- Holds one end of a small tension spring on a potato planter's chain tensioner. The same part is used at both ends of the spring.
- The spring has round end loops, 7 mm inside, of 1 mm wire. It pulls about 16 N, square to the part.
- At one end the part stands on a flat steel wall, with the spring's line 12.5 mm out from the wall.
- At the other it goes through a 6 mm hole in a 3 mm steel arm, flush at the back, with the spring's line 8.5 mm from the arm's back face.
- The loop must hook on by hand and stay on while the machine shakes over clods.
- 2,000 a year, outdoors.

One part has to suit two mountings whose spring lines lie 12.5 and 8.5 mm from its foot. A narrow groove would fit only one of them. The neck is therefore 7 mm long, from 7 to 14 mm above the foot, and the spring hangs 1.5 mm inside one end of it or the other.

The neck is 4 mm in diameter, between a foot and a head of 5.6 mm. The 0.8 mm step keeps the 1 mm wire from shaking off, while the 7 mm loop still passes over the head. The foot drops into the arm's 6 mm hole with 0.4 mm of play, and its end sits flat on the wall at the other place.

On the wall, 16 N acts 5.5 mm beyond the start of the neck and bends it with 0.09 N m, about 14 MPa, so strength decides nothing. The pin is turned from S235 bar, 16 mm long, because it is welded at both places. It is then painted.

The model, in CadQuery:

```python
"""Spring pin."""

import cadquery as cq

CUT_PLAY = 0.4
PIN_D, PIN_NECK = 6, 4
SPRING_PIN = (PIN_D - CUT_PLAY, 7), (PIN_NECK, 7), (PIN_D - CUT_PLAY, 2)
CHAMFER = 0.5

piece = cq.Workplane("XY")
top = 0
for d, length in SPRING_PIN:
    piece = piece.union(cq.Workplane("XY", origin=(0, 0, top)).circle(d / 2).extrude(length))
    top += length

result = piece.faces("<Z or >Z").edges().chamfer(CHAMFER)
```
